This piece closes a toy quadcopter's front arm from below and encloses its gears. Take the rotor axis as datum, x outward, z above the floor, in mm.

The upper half meets it at a seam: z 44 from x −82 to −49, rising to z 47.5 at x −19, then an oval 36 × 28 centred on x −0.5. The arm is 13.3 wide at x −82 and 9.5 at x −19. Screws of 1.7 mm enter from below at −54/0 and −10.5/±7.7, and a 2.1 mm hole waits at 13.4/0. The arm's 3.4 mm root pins pass through at x −78.7 and −72.3 to the body, whose seat is at z 41.

Inside turn a gear of 21.1 diameter, teeth z 44.4 to 46.6, its shaft head down to z 42.9, both 0.3 lower at rest, and a 4.1 pinion at x −12.03. The motor above draws cooling air from here. A lamp lens, 13 × 4.4, looks down at x −35. Wires lie along both sides.

Yearly need: 60,000.

It is a cover that also stiffens the arm, so I mould it in ABS with 1 mm walls and let everything draw straight up or down. The channel is 3 mm deep, which puts its underside on the body's seat at z 41.

The gear cup's floor lies inside at z 42.4, half a millimetre under the turning shaft head and 0.2 mm under it at rest. The two screw tubes there have to miss the gear: they stand 13.0 mm from its axis and are 3.8 mm across at the teeth, which leaves about 0.5 mm. Their wider feet, round the sunk screw heads, end at z 43.8, below the teeth. A 1.9 mm peg at the outer end locates the cup.

Air enters through six open slots round the cup's lower edge and six holes in its floor. Two more slots lie right beside the screw tubes, whose feet and ribs fill most of them, so they add little.

Two cross ribs in the channel rise 1.3 mm past the seam into the upper half, so the side walls cannot shift. They are notched for the wires. The lens gets a slot of 13.3 × 4.5 mm.

The part in build123d (millimetres):

```python
"""Front arm cover."""

import math
from build123d import *

WALL = 1
DRAFT = 1
PLAY = 0.1
SEAM_Z = 44
CLEAR_D = 1.9
BOSS_D = 3.7
WELL_D = 3.5
PEG_D = 2
ARM_ROOT = {"front": 82, "rear": 99}
ARM_KINK, ARM_NECK, ARM_RISE = 49, 19, 3.5
ARM_HALF, ARM_FLARE = 4.2, 0.03
ARM_UP, ARM_DOWN, ARM_BEVEL = 5.5, 3, 1.2
ARM_SCREW, ARM_SEAT_Z = 54, 42.7
ROOT_SCREWS_AT = {"front": (78.7, 72.3), "rear": (95.7, 82.7)}
SPIGOT_D = 3.4
ARM_CLIPS = (60, 67)
LAMP_AT = 35
LENS_WINDOW = (13, 4.4)
POD_A, POD_B, POD_X, POD_DRAFT = 18, 14, -0.5, 2
POD_Z = SEAM_Z + ARM_RISE
DECK_Z = POD_Z + WALL
CUP_Z, CUP_BEVEL = 41.4, 1.3
CUP_VENTS = (35, 70, 103, 137)  # headings, on both sides
POD_SCREWS, POD_SEAT_Z, POD_PEG_X = [(-10.5, 7.7), (-10.5, -7.7)], 42.8, 13.4


def tan(degrees):
    return math.tan(math.radians(degrees))


def post(x, y, z_tip, z_root, d, draft=DRAFT):
    """A round boss or core pin, d across at its tip and wider toward its root."""
    length = abs(z_root - z_tip)
    at = Plane((x, y, z_tip), z_dir=(0, 0, z_root - z_tip))
    return Solid.make_cone(d / 2, d / 2 + length * tan(draft), length, at) if draft else Solid.make_cylinder(d / 2, length, at)


def pin(x, y, z0, z1, d):
    return post(x, y, z0, z1, d, 0)


def rib(x, y, z_tip, z_root, length, width, heading=0, draft=DRAFT):
    """A rib or slot, length by width at its tip and wider toward its root."""
    with BuildPart() as bar:
        with BuildSketch(Plane.XY.offset(z_tip)) as tip:
            with Locations((x, y)):
                Rectangle(length, width, rotation=heading)
        extrude(tip.sketch, z_root - z_tip, taper=-draft)
    return bar.part


def ruled(*faces):
    return Solid.make_loft([face.outer_wire() for face in faces], ruled=True)


def seam_z(inboard):
    """Height of an arm's seam."""
    return SEAM_Z + ARM_RISE * min(max((ARM_KINK - inboard) / (ARM_KINK - ARM_NECK), 0), 1)


def arm_half(inboard):
    return ARM_HALF + ARM_FLARE * inboard


def arm_bar(root, side, inset=0, past=0, tip=13):
    """The upper (side 1) or lower (side -1) half of an arm's bevelled bar; with inset, the room in it."""
    height = (ARM_UP if side > 0 else ARM_DOWN) - inset
    bevel = ARM_BEVEL - inset / 2
    sections = []
    for inboard in (root, ARM_KINK, ARM_NECK, tip):
        half = arm_half(inboard) - inset
        lean = half - (height - bevel) * tan(POD_DRAFT)
        right = [(half + past * tan(POD_DRAFT), -past), (lean, height - bevel), (lean - bevel, height)]
        points = [(-inboard, s * y, seam_z(inboard) + side * z) for s, run in ((1, right), (-1, right[::-1])) for y, z in run]
        sections.append(Wire.make_polygon(points))
    return Solid.make_loft(sections, ruled=True)


def pod_oval(z, inset=0):
    inset += abs(z - POD_Z) * tan(POD_DRAFT)
    return Face(Wire(Edge.make_ellipse(POD_A - inset, POD_B - inset, Plane((POD_X, 0, z)))))


def cup_body(inset=0, past=0):
    """The gear cup under a pod; with inset, the room in it."""
    z = CUP_Z + inset
    return ruled(pod_oval(z, inset + CUP_BEVEL - inset / 2), pod_oval(z + CUP_BEVEL - inset / 2, inset), pod_oval(POD_Z + past, inset - 2 * past * tan(POD_DRAFT)))


def cup_vents():
    """Slots round the cup's lower edge."""
    places = [Pos(POD_X, 0, 0) * Pos(POD_A * math.cos(math.radians(a)), POD_B * math.sin(math.radians(a)), 0) for a in (*CUP_VENTS, *[-a for a in CUP_VENTS])]
    return [rib(p.position.X, p.position.Y, CUP_Z + 2.9, CUP_Z - 1, 8, 1.9, math.degrees(math.atan2(p.position.Y / POD_B ** 2, (p.position.X - POD_X) / POD_A ** 2)), 3) for p in places]


def arm_cover_room(kind, inset=WALL):
    return arm_bar(ARM_ROOT[kind] + 1, -1, inset, past=2) - rib(POD_X - POD_A + 9.7, 0, POD_Z + 3, CUP_Z, 20, 20)


kind = "front"

root = ARM_ROOT[kind]
floor = SEAM_Z - ARM_DOWN
with BuildPart() as cover:
    add(arm_bar(root, -1))
    add(cup_body())
    add([arm_cover_room(kind), cup_body(WALL, 1)], mode=Mode.SUBTRACT)
    add(cup_vents(), mode=Mode.SUBTRACT)
    with BuildSketch(Plane.XY.offset(CUP_Z)):
        Circle(2.2)
        with PolarLocations(6, 5):
            Circle(2.2)
    extrude(amount=WALL, mode=Mode.SUBTRACT)
    # Tubes for the pod's screws, and a peg that locates the cup
    for x, y in POD_SCREWS:
        add([post(x, y, POD_Z, CUP_Z + 0.5, BOSS_D), rib(x - 1, y * 1.2, POD_Z, CUP_Z + 0.5, 3.4, 3.2, math.copysign(124, y)) & cup_body(0.5)])
        add(post(x, y, POD_SEAT_Z + WALL, CUP_Z + 0.3, WELL_D + 1.9) & cup_body(0.5))
        add([pin(x, y, CUP_Z - 1, POD_Z, CLEAR_D), post(x, y, POD_SEAT_Z, CUP_Z - 1, WELL_D - 0.1)], mode=Mode.SUBTRACT)
    add([post(POD_PEG_X, 0, POD_Z, CUP_Z + 0.5, 2.8), post(POD_PEG_X, 0, DECK_Z + 0.3, POD_Z, PEG_D - PLAY, 2)])
    add(post(-ARM_SCREW, 0, SEAM_Z, floor + 0.5, WELL_D + 2))
    add([pin(-ARM_SCREW, 0, floor, SEAM_Z, CLEAR_D), *[pin(-inboard, 0, floor, SEAM_Z, SPIGOT_D + 0.3) for inboard in ROOT_SCREWS_AT[kind]]], mode=Mode.SUBTRACT)
    add(post(-ARM_SCREW, 0, ARM_SEAT_Z, floor, WELL_D), mode=Mode.SUBTRACT)
    # Cross ribs key into the arm, and are notched for the wires
    for inboard in ARM_CLIPS:
        half = arm_half(inboard) - WALL
        with BuildSketch(Plane.YZ.offset(-inboard)):
            Polygon((-half + 0.5, floor + 0.5), (-half - 0.4, floor + 1.5), (-half - 0.4, SEAM_Z), (-half + PLAY, SEAM_Z), (-half + 0.3, SEAM_Z + 1.3), (-half + 1.3, SEAM_Z + 1.3), (-half + 1.5, floor + 1.8), (0, floor + 1.8), (0, floor + 0.5), align=None)
            mirror(about=Plane.YZ)
        extrude(amount=WALL / 2, both=True)
    with BuildSketch(Plane.XY.offset(floor)):  # window for the lamp's lens
        with Locations((-LAMP_AT, 0)):
            SlotOverall(LENS_WINDOW[0] + 0.3, LENS_WINDOW[1] + PLAY)
    extrude(amount=ARM_RISE + ARM_DOWN, mode=Mode.SUBTRACT)

result = cover.part
```
